A black fitting for the middle of a chest's front, where the top board meets the upright divider between two drawers. It ties the two together, covers the joint and guards the table edge. Positions are from the top's front edge, on the chest's midline, in mm.
- Top: cedar, 20 thick, its upper front edge rounded to 2.
- Divider: cedar, 20 wide, centred on the midline, let 4 into the top's underside and so starting 16 below the top surface, its front flush with the top's.
- Drawer openings: from 10 either side of the midline and 20 down. The fronts, their upper edges 23 down, slide straight out and must not catch.
- Nails: dome-headed, 1.6 thick and 16 long under the head.
- Load: about 20 N lifting the top off the divider, and knocks.
- No corner that snags a sleeve.
- Indoors; 150 a year.

Tying two boards and wrapping an edge calls for a folded T. I cut it from 1.21 mm DC01 steel by laser, fold it once, tumble it and blacken it. The inside bend is 1.5 mm, tighter than the wood's 2 mm rounding, so both faces lie flat.

The bar is 95 long and reaches 16 mm back over the top and 20 mm down the front, level with the top of the openings. The stem is 13 wide on the 20 mm divider, which leaves 3.5 mm each side for the drawers, and runs down to 56 mm.

The front bar is deeper than the top one so that it covers the whole joint: at 16 mm it would leave the divider's let-in end showing from 16 to 20 mm down, 3.5 mm wide on each side of the stem. The drawer fronts still pass 3 mm below it.

Ten dome nails hold it: four on top, four in the front bar and two in the stem. Nails from the two faces cross inside the wood, so I stagger the rows by 4 mm and they pass each other. The free corners are rounded to 3 mm.

The model, in CadQuery:

```python
"""Top strap."""

import math

import cadquery as cq

SHEET = 1.21
BEND = 1.5
CORNER = 3
NAIL_HOLE = 1.8
LEG = 56
BAND = 16
FRONT_BAND = 20  # covers the divider's let-in end, down to the openings
STEM = 13
BAR = 95
NAIL_LINE = 11
BAR_NAILS, STAGGERED, STEM_NAILS = (-41, -14, 14, 41), (-37, -10, 10, 37), [(0, 29), (0, 49)]
TOP_STRAP = (([(-BAR / 2, BAR / 2, BAND)], [(u, NAIL_LINE) for u in STAGGERED]),
             ([(-BAR / 2, BAR / 2, FRONT_BAND), (-STEM / 2, STEM / 2, LEG)], [(u, NAIL_LINE) for u in BAR_NAILS] + STEM_NAILS))


def strap(bars, nails, thickness):
    """One face of a fitting, cut off where it is folded."""
    face = cq.Workplane("XY")
    for start, end, reach in bars:
        bar = (
            cq.Workplane("XY")
            .center((start + end) / 2, (BEND + reach) / 2)
            .rect(end - start, reach - BEND)
            .extrude(thickness)
            .edges("|Z and >Y")
            .fillet(CORNER)
        )
        face = face.union(bar)
    holes = cq.Workplane("XY").pushPoints(nails).circle(NAIL_HOLE / 2).extrude(thickness)
    return face.cut(holes)


def flange(bars, nails):
    """A face that is folded down, with its bend."""
    start, end, _ = bars[0]
    wing = strap(bars, nails, -SHEET).rotate((0, 0, 0), (1, 0, 0), -90)
    outer = BEND + SHEET
    c = math.sqrt(0.5)
    bend = (
        cq.Workplane("YZ", origin=(start, 0, 0))
        .moveTo(BEND, 0)
        .lineTo(BEND, SHEET)
        .threePointArc((BEND - outer * c, -BEND + outer * c), (-SHEET, -BEND))
        .lineTo(0, -BEND)
        .threePointArc((BEND - BEND * c, -BEND + BEND * c), (BEND, 0))
        .close()
        .extrude(end - start)
    )
    return wing.union(bend)


def folded(face, wing):
    return strap(*face, SHEET).union(flange(*wing))


result = folded(*TOP_STRAP)
```
